Right flank of a sealed, welded hull for a tracked robot. Positions are (forward, up) from the drive axis, in mm.
- Outline, shared with a 3 mm floor strip bent to 6 mm outside radius: (-696, 185), (-696, -88), (-646, -158), (245, -158), (379, 112), (379, 185).
- Drive: a welded ring, 250 across, passes through at (0, 0).
- Track frame: M12 studs at (-356, -118), (-196, -118), (184, -118).
- Hitch: M12 bolts at (-666, 14), (-666, -38), (-632, -74).
- Inner brackets: M10 bolts at 129 up, -660, -524, 212 and 348 forward.
- Charge socket: M40 at (-206, 139).
- A gasketed lid lies on top, held by six M6 screws at 180 pitch from -606, 30 in from the outer face.
- Load: 2.5 kN down on the top edge; the track pushes up with 4.2 kN and bends the flank with 1 kNm.
- Wet sand and hosing; 40 a year.

The flank has to be tight, weldable and stiff along its top, where both the lid and the load rest. I make it from one 4 mm sheet of S235, laser-cut with nearly all its holes and bent once.

The bend turns a 40 mm rim inward. It gives the gasket a flat land, puts metal under the lid's screws and stiffens the top edge without a welded angle, which would add a seam to seal. The six holes in the rim are drilled to 8.7 for closed clinch nuts, so no screw opens a way into the hull.

The lower corners are rounded by 6 mm to follow the bends of the floor strip, so the weld gap stays even. The drive's opening is 250.5, a quarter of a millimetre round the ring, which lets the ring be set true before it is welded. M12 holes are 13.5, M10 holes 11. The bending load enters through the ring and at the studs, where the sheet will want backing.

The part in build123d (millimetres):

```python
"""Hull side right. x is forward, y left, z up from the ground; the drive axis is at x = 166, z = 358, and the outer face at y = -232."""

import math
from build123d import *

SIDES = (-1, 1)  # right, left
DOWN = (0, 0, -1)
CLEAR = {3: 3.4, 4: 4.5, 5: 5.5, 6: 6.6, 8: 9, 10: 11, 12: 13.5}  # ISO 273 medium
CLINCH_HOLE = {3: 4.2, 4: 5.4, 5: 6.4, 6: 8.7}
HULL_HALF, HULL_FRONT, HULL_REAR, HULL_FLOOR, HULL_TOP = 232, 545, -530, 200, 543
NOSE_Z, CHIN_X = 470, 411
TAIL_Z, HEEL_X = 270, -480
SIDE_T, FLOOR_T, RIM = 4, 3, 40
RIM_IN = HULL_HALF - RIM
RIM_SCREW = 30
DECK_SCREWS = [(x, s * (HULL_HALF - RIM_SCREW)) for x in range(-440, 461, 180) for s in SIDES]
BRACKET_X, FLANK_BOLT_HALF, FLANK_BOLT_Z = (-426, 446), 68, 487
PORT_X, PORT_Z, PORT_D = -40, 497, 40  # charge socket on the right, main switch on the left
CHEEK_BOLTS = [(-500, 320), (-500, 372), (-466, 284)]
DRIVE_X = 166
DRIVE_Z = 358
ROD_Z = 240
RODS = [(x, ROD_Z) for x in (-190, -30, 350)]
FLANGE_D = 250


def outline(corners, plane=Plane.XY):
    """A closed sketch through corners (u, v) or (u, v, radius)."""
    if sum(a[0] * b[1] - b[0] * a[1] for a, b in zip(corners, corners[1:] + corners[:1])) < 0:
        corners = corners[::-1]
    with BuildSketch(plane) as sketch:
        Polygon(*[c[:2] for c in corners], align=None)
        for c in corners:
            if len(c) > 2 and c[2]:
                fillet(sketch.vertices().sort_by_distance((c[0], c[1], 0))[0], c[2])
    return sketch.sketch


def broken(profile):
    """A turned profile of (r, z) or (r, z, chamfer), with its chamfers cut."""
    points = []
    for k, p in enumerate(profile):
        if len(p) < 3:
            points.append(p)
            continue
        for q in (profile[k - 1], profile[(k + 1) % len(profile)]):
            share = p[2] / math.dist(p[:2], q[:2])
            points.append((p[0] + (q[0] - p[0]) * share, p[1] + (q[1] - p[1]) * share))
    return points


def section(profile):
    return outline(broken(profile), Plane.XZ)


def inset(path, t):
    """The open path moved by t to its left."""
    lefts = [Vector(a[1] - b[1], b[0] - a[0]).normalized() for a, b in zip(path, path[1:])]
    ways = [lefts[0], *[(m + n) / (1 + m.dot(n)) for m, n in zip(lefts, lefts[1:])], lefts[-1]]
    return [(p[0] + w.X * t, p[1] + w.Y * t) for p, w in zip(path, ways)]


def folded(path, t, plane):
    """The section of a bent sheet. path is its outside and turns left; the inner radius is one thickness."""
    radii = [0, *[t] * (len(path) - 2), 0]
    return outline([(*p, 2 * r) for p, r in zip(path, radii)] + [(*p, r) for p, r in zip(inset(path, t), radii)][::-1], plane)


def at(point, way):
    """A place with its z along way."""
    return Plane(origin=point, x_dir=(0, 1, 0) if abs(way[0]) > 0.99 else (1, 0, 0), z_dir=way).location if way[0] in (0, 1, -1) else Plane(origin=point, x_dir=(0, 1, 0), z_dir=way).location


def drilled(point, way, d, depth):
    return {"at": point, "along": way, "d": d, "depth": depth}


def sink(holes):
    """Cuts drilled and tapped holes, with their drill points, into the part in hand."""
    for h in holes:
        r, big, length = h["d"] / 2, h.get("tap", 0) / 2, h.get("tap_depth")
        wall = [(big, 0), (big, length), (r, length)] if big else [(r, 0)]
        revolve(at(h["at"], h["along"]) * section([(0, 0), *wall, (r, h["depth"]), (0, h["depth"] + 0.6 * r)]), Axis(h["at"], h["along"]), mode=Mode.SUBTRACT)


def pierce(plane, spots, d, reach=12):
    """Cuts round holes square through the sheet that lies near the plane."""
    with Locations(*[plane.location * Pos(*p) for p in spots]):
        Cylinder(d / 2, 2 * reach, mode=Mode.SUBTRACT)


HULL_PATH = [(HULL_REAR, HULL_TOP), (HULL_REAR, TAIL_Z), (HEEL_X, HULL_FLOOR), (CHIN_X, HULL_FLOOR), (HULL_FRONT, NOSE_Z), (HULL_FRONT, HULL_TOP)]
FLANK_BOLTS = [(x + s * FLANK_BOLT_HALF, FLANK_BOLT_Z) for x in BRACKET_X for s in SIDES]
rim_holes = lambda spots: [drilled((*p, HULL_TOP), DOWN, CLINCH_HOLE[6], SIDE_T + 1) for p in spots]
SIDE_HOLES = {s: rim_holes(p for p in DECK_SCREWS if s * p[1] > 0) for s in SIDES}


def make_hull_side_left():
    wall = Plane.XZ.offset(-HULL_HALF)
    with BuildPart() as side:
        extrude(folded([(HULL_HALF, HULL_FLOOR), (HULL_HALF, HULL_TOP), (RIM_IN, HULL_TOP)], SIDE_T, Plane.YZ.offset(HULL_REAR)), HULL_FRONT - HULL_REAR)
        extrude(outline([(*p, 2 * FLOOR_T * (0 < k < 5)) for k, p in enumerate(HULL_PATH)], wall), RIM, mode=Mode.INTERSECT)
        pierce(wall, [(DRIVE_X, DRIVE_Z)], FLANGE_D + 0.5)
        pierce(wall, FLANK_BOLTS, CLEAR[10])
        pierce(wall, RODS + CHEEK_BOLTS, CLEAR[12])
        pierce(wall, [(PORT_X, PORT_Z)], PORT_D + 0.5)
        sink(SIDE_HOLES[1])
    return side.part


left = make_hull_side_left()
with BuildPart() as side:
    mirror(left, Plane.XZ)

result = side.part
```
